This part joins a tubular landing leg to the underside of a drone's frame. Positions are from the point where the leg's axis meets the frame's flat underside.

- Leg: aluminium tube, 31.75 mm outside before its powder coat, 1.6 mm wall, leaning 24.5° from upright. It can be cut and drilled to suit, and must come off for repair.
- Frame bolts: two M6 from above, reaching 12 mm below the underside. They stand 26 mm apart along the frame's long axis, and the middle between them lies 3 mm from the datum toward the foot.
- Frame underside: 30 mm wide here, from 8 mm inboard of the datum to 22 mm outboard.
- Seen from above, the leg's lean is turned 30.4° from the long axis, to the left at two corners and to the right at the others. Dealers want to stock one part for all four.
- Hard landing: 564 N upward, 112 mm outboard of the datum.
- Outdoors, wet with spray mix; 1,000 a year.

A leaning tube must meet a flat plate, and one part must serve both hands. I turn a round body from 6061-T6 bar, 41 mm across, and mill its top 24.5° off square. The body is symmetrical about the plane of the lean, so it suits either hand.

Only the bolt pattern differs. I tap two pairs of M6 holes, turned 30.4° to each side; each corner uses one pair. The nearest holes are 13 mm apart, which leaves 7 mm of metal. One hole of the spare pair is centred 9.8 mm inboard of the datum, mostly past the frame's edge at 8 mm, and opens upward. Spray mix would stand in it, so the fitter fills it with neutral-cure silicone, and wipes it flush, before the socket is bolted up. A solid head, 26 mm deep on the axis, gives the threads their depth.

The leg enters a 31.95 mm bore for 34 mm, with a chamfered mouth, and one M5 cross bolt holds it. I ask the leg's designer to mask those 34 mm from the powder coat, which would take up most of the 0.2 mm of play. The bare end goes in with waterproof grease, or spray mix could corrode it until it seizes in the bore.

The socket bears on the frame at its outboard edge, 21 mm from the datum. About that edge the landing load makes 564 × (0.112 − 0.021) = 51 N m. The bolts act 19.5 mm from it, so they share 2.6 kN, well within two M6 screws. The part is anodised against spray.

CAD program (build123d, mm):

```python
"""Leg socket. The origin is the brief's datum, but z runs up the leaning leg's axis, and x points to the foot's side."""

import math
from collections import namedtuple
from functools import cache
from build123d import *

UP = (0, 0, 1)
DOWN = (0, 0, -1)
FORE = (1, 0, 0)
LEFT = (0, 1, 0)
RIGHT = (0, -1, 0)
BOTH = (1, -1)
PITCH = {3: 0.5, 4: 0.7, 5: 0.8, 6: 1, 8: 1.25, 10: 1.5}
TAP_DRILL = {3: 2.5, 4: 3.3, 5: 4.2, 6: 5, 8: 6.8, 10: 8.5}
CLEARANCE = {3: 3.4, 4: 4.5, 5: 5.5, 6: 6.6, 8: 8.4}
DRILL_POINT = 118
Hole = namedtuple("Hole", "at along d depth tap thread pitch ream sink", defaults=(0, 0, 0, 0, 0))


def sin(degrees):
    return math.sin(math.radians(degrees))


def cos(degrees):
    return math.cos(math.radians(degrees))


def tan(degrees):
    return math.tan(math.radians(degrees))


def polar(radius, angle):
    return radius * cos(angle), radius * sin(angle)


def clear(size, at, along, depth, sink=0):
    return Hole(Vector(at), Vector(along), CLEARANCE[size], depth, sink=sink)


def tapped(size, at, along, thread, pitch=0):
    drill = size - pitch if pitch else TAP_DRILL[size]
    return Hole(Vector(at), Vector(along), drill, thread + 2 * (pitch or PITCH[size]), size, thread, pitch)


SKID_D = 31.75
LEG_RAKE, LEG_SPLAY = 21, 13
LEG_WAY = Vector(-sin(LEG_RAKE), 0, cos(LEG_RAKE))
LEG_UP = LEG_WAY.rotate(Axis.X, LEG_SPLAY)
LEG_TILT = LEG_UP.get_angle(Vector(UP))
LEG_HEADING = math.degrees(math.atan2(-LEG_UP.Y, -LEG_UP.X))
LEG_SOCKET_D, LEG_SOCKET_HEAD, LEG_SOCKET_LENGTH, LEG_PIN_DROP = 41, 26, 60, 45
# The leg's end goes in bare of powder coat, and greased.
LEG_SOCKET_BORE = [(SKID_D + 2.2, -LEG_SOCKET_LENGTH), (SKID_D + 0.2, 1 - LEG_SOCKET_LENGTH), (SKID_D + 0.2, -LEG_SOCKET_HEAD)]
LEG_SOCKET_BLANK = [(LEG_SOCKET_D - 2, -LEG_SOCKET_LENGTH), (LEG_SOCKET_D, 1 - LEG_SOCKET_LENGTH), (LEG_SOCKET_D, 11)]
LEG_BOLT_SHIFT, LEG_BOLT_HALF = 3, 13
LEG_MITRE = Plane.XY.rotated((0, LEG_TILT, 0))
# Each corner uses one pair; the spare hole past the frame's edge is filled with silicone at fitting.
LEG_SOCKET_HOLES = [tapped(6, LEG_MITRE.from_local_coords(Vector(LEG_BOLT_SHIFT, 0) + polar(s * LEG_BOLT_HALF, hand * LEG_HEADING)), -LEG_MITRE.z_dir, 14)
                    for hand in BOTH for s in BOTH]
LEG_PIN_HOLE = clear(5, (0, LEG_SOCKET_D / 2, -LEG_PIN_DROP), RIGHT, LEG_SOCKET_D + 1)


def turned(profile, about=Axis.Z, mode=Mode.ADD):
    """Revolves a profile of (diameter, position along the axis)."""
    section = Plane(about.position, x_dir=LEFT if about.direction.X else FORE, z_dir=DOWN if about.direction.X else RIGHT)
    revolve(section * Face(Wire.make_polygon([(d / 2, z) for d, z in profile])), axis=about, mode=mode)


def drill(holes):
    """Cuts holes as the drill, tap, reamer and countersink leave them."""
    tools = []
    for h in holes:
        mouth = h.tap or h.ream or h.d
        start = [(0, 0), (h.sink, 0), (mouth, (h.sink - mouth) / 2)] if h.sink else [(0, 0), (mouth, 0)]
        step = [(mouth, h.thread or h.depth - 1), (h.d, h.thread or h.depth - 1)] if mouth != h.d else []
        profile = [*start, *step, (h.d, h.depth), (0, h.depth + h.d / 2 / tan(DRILL_POINT / 2))]
        section = Face(Wire.make_polygon([(d / 2, 0, z) for d, z in profile]))
        tools.append(Plane(h.at, z_dir=h.along) * Solid.revolve(section, 360, Axis.Z))
    add(tools, mode=Mode.SUBTRACT)


@cache
def make_leg_socket():
    with BuildPart() as socket:
        turned([(0, -LEG_SOCKET_HEAD), *reversed(LEG_SOCKET_BORE), *LEG_SOCKET_BLANK, (0, LEG_SOCKET_BLANK[-1][1])])
        split(bisect_by=LEG_MITRE, keep=Keep.BOTTOM)
        drill([*LEG_SOCKET_HOLES, LEG_PIN_HOLE])
    return socket.part


result = make_leg_socket()
```
